Needed: 2,000 a year of a sleeve that joins two gears in the spur train of a valve actuator. It turns freely on a shaft that has its own, slower motion. Heights are from the face of the bush on which it may rest.

- Inside: a pressed-in bronze bush, 12.04 mm outside and 16 long, running on the 7.95 mm shaft.
- Driving gear: a steel wheel 7 mm wide at height 0.3 to 7.3, with a 20 mm hole that has two flats 9 mm from the axis. It is pressed on and must not slip.
- Driven gear: 55 teeth, module 1, 20°, 8 mm wide at height 8.3 to 16.3, on an axis 40 mm away.
- Free length: 16.4 mm.
- Torque 1.8 Nm at 970 rpm, either way, greased.

A 40 mm centre distance at module 1 leaves 25 teeth for this gear. Its 27 mm tip circle makes it small enough to cut in one piece with the seat of the driving wheel.

The seat is 20.04 mm round, a press fit, with two flats at 9 mm that carry the torque, so the grip need not. The metal between flat and bore is 3 mm. The teeth's root circle, 22.5 mm, stands above the seat: the hob runs out freely over it, and the wheel gets a shoulder to press against.

The teeth are 9 mm wide, 1 mm more than the driven gear. When the sleeve rests on the bush they end 0.3 mm short of that gear's far face, and 7.7 mm stay in mesh. The teeth carry 1.8/0.0125, about 140 N, but at 970 rpm wear counts for more, so they are hardened on a 42CrMo4 blank. The 12 mm bore is ground afterwards to run true with them. Overall length is 16 mm, which leaves 0.4 mm of end play.

The part in build123d (millimetres):

```python
"""First pinion. The face of the bush, height 0 in the brief, is at z = 54; heights run toward +Z."""

from collections import namedtuple
from math import acos, cos, degrees, pi, radians, sin, tan
from build123d import *

UP = (Align.CENTER, Align.CENTER, Align.MIN)
CUT = Mode.SUBTRACT


def polar(r, angle):
    return r * cos(radians(angle)), r * sin(radians(angle))


def land(d, z0, z1, start=0, end=0):
    """A length of one diameter in a turned outline, with chamfers (negative in a bore)."""
    return [(d - 2 * start, z0)] * bool(start) + [(d, z0 + abs(start)), (d, z1 - abs(end))] + [(d - 2 * end, z1)] * bool(end)


PRESS = 0.04
PLAY = 0.3  # end play of shafts
GEAR_FLOOR = 52
MODULE = 1
PINION_TEETH = 25
BACKLASH = 0.08
Bush = namedtuple("Bush", "bore d length flange_d flange_t")
GEAR_BUSH = Bush(8, 12, 8, 16, 2)
FIRST_SEAT = 20
FIRST_FLATS = (9, -9)
PLANE_A = GEAR_FLOOR + GEAR_BUSH.flange_t + PLAY
FIRST_W, WHEEL_W, PINION_W = 7, 8, 9
PLANE_B = PLANE_A + WHEEL_W
PINION_TIP = MODULE * (PINION_TEETH + 2)
FIRST_PINION = (land(FIRST_SEAT + PRESS, PLANE_A, PLANE_A + FIRST_W, 0.4) + land(PINION_TIP, PLANE_A + FIRST_W, PLANE_B + WHEEL_W),
                land(GEAR_BUSH.d, PLANE_A, PLANE_B + WHEEL_W, -0.3))


def level(z):
    return Plane.XY.offset(z)


def turned(outside, inside=()):
    """A round solid from its outside and its bore, each as (diameter, z) from the bottom up."""
    inside = inside or [(0, outside[0][1]), (0, outside[-1][1])]
    with BuildPart() as part:
        with BuildSketch(Plane.XZ):
            Polygon(*[(d / 2, z) for d, z in [*outside, *reversed(inside)]], align=None)
        revolve(axis=Axis.Z)
    return part.part


def teeth(module, count, backlash):
    """Involute teeth of 20 degrees, one of them on +X."""
    pitch_r, pressure = module * count / 2, radians(20)
    flank = []
    for r in (pitch_r - 1.25 * module, pitch_r, pitch_r + module):
        roll = acos(min(pitch_r * cos(pressure) / r, 1))
        flank.append((r, degrees((pi * module / 2 - backlash) / (2 * pitch_r) + tan(pressure) - pressure - tan(roll) + roll)))
    (root, foot), _, (tip, top) = flank
    with BuildLine() as tooth:
        ThreePointArc(*[polar(r, -a) for r, a in flank])
        CenterArc((0, 0), tip, -top, 2 * top)
        ThreePointArc(*[polar(r, a) for r, a in reversed(flank)])
        CenterArc((0, 0), root, foot, 360 / count - 2 * foot)
    return Face(Wire([edge.rotate(Axis.Z, 360 * k / count) for k in range(count) for edge in tooth.edges()]))


def mill_flats(z0, z1, *flats):
    with Locations(*[(x + (3 if x > 0 else -3), 0, z0) for x in flats]):
        Box(6, 14, z1 - z0, align=UP, mode=CUT)


def pinion_shaft(outline, bore, seat, pinion, flats):
    with BuildPart() as part:
        add(turned([(min(d, 21), z) for d, z in outline]))
        extrude(level(pinion) * teeth(MODULE, PINION_TEETH, BACKLASH), PINION_W)
        mill_flats(seat, pinion, *flats)
        if bore:
            add(turned(bore), mode=CUT)
    return part.part


result = pinion_shaft(*FIRST_PINION, PLANE_A, PLANE_A + FIRST_W, FIRST_FLATS)
```
